Wanted: the carrier for a servo motor's glass code disc. Distances run back from the motor's mounting face.

The shaft ends in an 8 mm stub, from 77.5 to 84, with a flat 3.5 mm from the axis. The disc has a 15.2 mm bore, is 33 mm across and 1 thick, and its front lies at 85. It is centred optically before bonding. A magnet 10 mm across and 2 thick, magnetised across, turns with it and faces sensors on the circuit board at 88.4.

Disc and board need a fixed gap, but the motor's length varies, so the carrier must be adjustable by 0.6 mm either way and then lock, always at the same angle. A tool can reach it radially, through a 4 mm hole at 81.6. The encoder's housing has its floor at 77.9. Speed is up to 6000 rpm; 100,000 a year.

The disc must run true to the stub, so disc seat, magnet pocket and bore are turned in one chucking from 6061-T6 bar. Aluminium also leaves the magnet's field alone, where steel would shunt it.

The hub slides on the stub with a close 8 mm bore. It starts at 78.8, which is 0.9 mm from the housing's floor, and the magnet sits 1 mm past the stub's end. Both gaps allow the 0.6 mm of travel. An M3 set screw at 81.6 then locks it; bearing on the flat, it also sets the angle. The 20 mm outside gives that thread 6 mm.

The disc rests on a shoulder at 85, round a 15 mm spigot. The 0.1 mm of play a side is there so that the disc can be centred by its tracks before the glue sets. The magnet lies in a 10.1 mm pocket, flush with the hub's end.

The part in build123d (millimetres):

```python
"""Encoder hub."""

from build123d import *

STUB_D = 8
HUB_D = 20
HUB_AT = 78.8  # it slides 0.6 either way on the stub, until its set screw locks it
HUB_SCREW = (3, 6, 81.6)  # diameter, length, z
HUB_SPIGOT_D = 15
HUB_END = 87
DISC_AT = 85
TURN_MAGNET = (10, 2)  # diameter, thickness


def half_section(points):
    """A closed outline of (radius, z) or (radius, z, fillet) corners, to be revolved about z."""
    with BuildSketch(Plane.XZ) as section:
        Polygon(*[corner[:2] for corner in points], align=None)
        for r, z, radius in (corner for corner in points if len(corner) == 3):
            fillet(section.vertices().sort_by_distance((r, z))[0], radius)
    return section.sketch


MAGNET_AT = HUB_END - TURN_MAGNET[1]
HUB_OUTSIDE = [(HUB_SPIGOT_D / 2 - 0.3, HUB_END), (HUB_SPIGOT_D / 2, HUB_END - 0.3), (HUB_SPIGOT_D / 2, DISC_AT), (HUB_D / 2, DISC_AT), (HUB_D / 2, HUB_AT)]
HUB_INSIDE = [(TURN_MAGNET[0] / 2 + 0.35, HUB_END), (TURN_MAGNET[0] / 2 + 0.05, HUB_END - 0.3), (TURN_MAGNET[0] / 2 + 0.05, MAGNET_AT), (STUB_D / 2, MAGNET_AT)]
HUB_MOUTH = [(STUB_D / 2 + 0.3, HUB_AT), (STUB_D / 2, HUB_AT + 0.3)]

with BuildPart() as hub:
    revolve(half_section([*HUB_OUTSIDE, *HUB_MOUTH, *HUB_INSIDE[::-1]]), Axis.Z)
    with BuildSketch(Plane.XZ):
        with Locations((0, HUB_SCREW[2])):
            Circle(HUB_SCREW[0] / 2)  # tapped M3
    extrude(amount=-HUB_D, mode=Mode.SUBTRACT)

result = hub.part
```
